A floor-cleaning robot needs a support at its tail that ties the deck to a cross wall, over the clean-water tank, and carries the lid. Sizes run from the deck's top (z), the middle plane (y) and the robot's centre, rearward (x).

- Deck: holes at x 229, y ±48.
- Cross wall: rear face at x 101, holes at y ±35, z 386.
- Tank seat: rear face at x 240, M4 nuts at y ±14, z 49.
- Two lid hinges, 32 wide, stand at z 376: M4 holes at x 203, y ±29.5 and ±50.5. Opening the lid puts 8 N m on them.
- On the rear, by M4: a panel at y ±45, z 155 and 305; charging contacts at y ±38, z 90.
- An M12 drain coupling at y -49, z 17.
- The tank reaches x 236 and z 369.
- A 30 mm hose crosses at y 0, up to z 30.
- Damp air; 2,000 a year.

The faces to be joined lie in a stepped line round the tank, so one bent strip can meet them all. I cut it from 2 mm galvanised steel and make three bends: a foot on the deck, the back, a top, and a flange against the cross wall. It clears the tank by 4 mm behind and 5 mm above.

It is 124 mm wide, which carries both hinges. Through their four 5.4 mm holes 102 mm of width is left. If that section took the whole 8 N m, the stress would be 8,000 / (102 × 2² / 6) = 118 MPa, below the 140 MPa or so at which this steel yields.

The tank blocks access from inside, so the M4 holes take pressed-in nuts and the screws come from outside. Only the seat's two are plain, as the nuts are over there. A notch 72 wide and 35 high splits the foot and lets the hose through. The back also has a 60 × 110 window.

The part in CadQuery (millimetres):

```python
"""Spine. Here z runs from the floor, so the deck's top lies at z = 135; x and y are the brief's."""

import cadquery as cq

FOOT_Z = 135
SHEET = 2
REAR_WALL_X, SPINE_X, SPINE_Y, SPINE_TOP = 99, 240, 62, 511
SEAT_Z = 197
HINGE_AT = (227, 528)
HINGE_Y = 40
DRAIN_AT = (-49, 152)  # the clean tank's drain coupling, in the spine
CONTACT_Z = 225
CLEAR = {4: 4.5, 12: 12.5}
CLINCH = {4: (5.4, 7.9)}  # shank and body of clinch standoffs and nuts
HINGE_HOLES = [(HINGE_AT[0] - 24, side * HINGE_Y + y) for side in (-1, 1) for y in (-10.5, 10.5)]


def paired(*points):
    """The same on the left and on the right; given for the right."""
    return [(side * y, z) for side in (-1, 1) for y, z in points]


back, front = SPINE_X + SHEET, REAR_WALL_X + 2 * SHEET

# the folded sheet
spine = (
    cq.Workplane("XZ")
    .polyline([
        (back - 22, FOOT_Z),
        (back, FOOT_Z),
        (back, SPINE_TOP),
        (front, SPINE_TOP),
        (front, SPINE_TOP + 18),
        (front - SHEET, SPINE_TOP + 18),
        (front - SHEET, SPINE_TOP - SHEET),
        (SPINE_X, SPINE_TOP - SHEET),
        (SPINE_X, FOOT_Z + SHEET),
        (back - 22, FOOT_Z + SHEET),
    ])
    .close()
    .extrude(SPINE_Y, both=True)
)

# bends, with an inner radius of one thickness
inner = [(SPINE_X, FOOT_Z + SHEET), (SPINE_X, SPINE_TOP - SHEET), (front, SPINE_TOP)]
outer = [(back, FOOT_Z), (back, SPINE_TOP), (front - SHEET, SPINE_TOP - SHEET)]
for corners, radius in ((inner, SHEET), (outer, 2 * SHEET)):
    for x, z in corners:
        spine = spine.edges(cq.selectors.NearestToPointSelector((x, 0, z))).fillet(radius)

# windows
for width, z0, z1, radius in ((72, 100, 170, 10), (60, 310, 420, 12)):
    window = (
        cq.Workplane("YZ", origin=(back, 0, (z0 + z1) / 2))
        .rect(width, z1 - z0)
        .extrude(-30)
        .edges("|X")
        .fillet(radius)
    )
    spine = spine.cut(window)

# holes
rear_face = cq.Workplane("YZ", origin=(back, 0, 0))
spine = (
    spine
    # spine foot
    .copyWorkplane(cq.Workplane("XY", origin=(0, 0, FOOT_Z + SHEET)))
    .pushPoints([(SPINE_X - 11, -48), (SPINE_X - 11, 48)])
    .hole(CLINCH[4][0], 10)
    # spine top
    .copyWorkplane(cq.Workplane("YZ", origin=(front, 0, 0)))
    .pushPoints(paired((35, SPINE_TOP + 10)))
    .hole(CLINCH[4][0], 10)
    # rear panel and contacts
    .copyWorkplane(rear_face)
    .pushPoints(paired((45, 290), (45, 440), (38, CONTACT_Z)))
    .hole(CLINCH[4][0], 10)
    # hinge feet
    .copyWorkplane(cq.Workplane("XY", origin=(0, 0, SPINE_TOP)))
    .pushPoints(HINGE_HOLES)
    .hole(CLINCH[4][0], 10)
    # spine seat
    .copyWorkplane(rear_face)
    .pushPoints(paired((14, SEAT_Z - 13)))
    .hole(CLEAR[4], 7)
    # drain
    .copyWorkplane(rear_face)
    .pushPoints([DRAIN_AT])
    .hole(CLEAR[12], 3)
)

result = spine
```
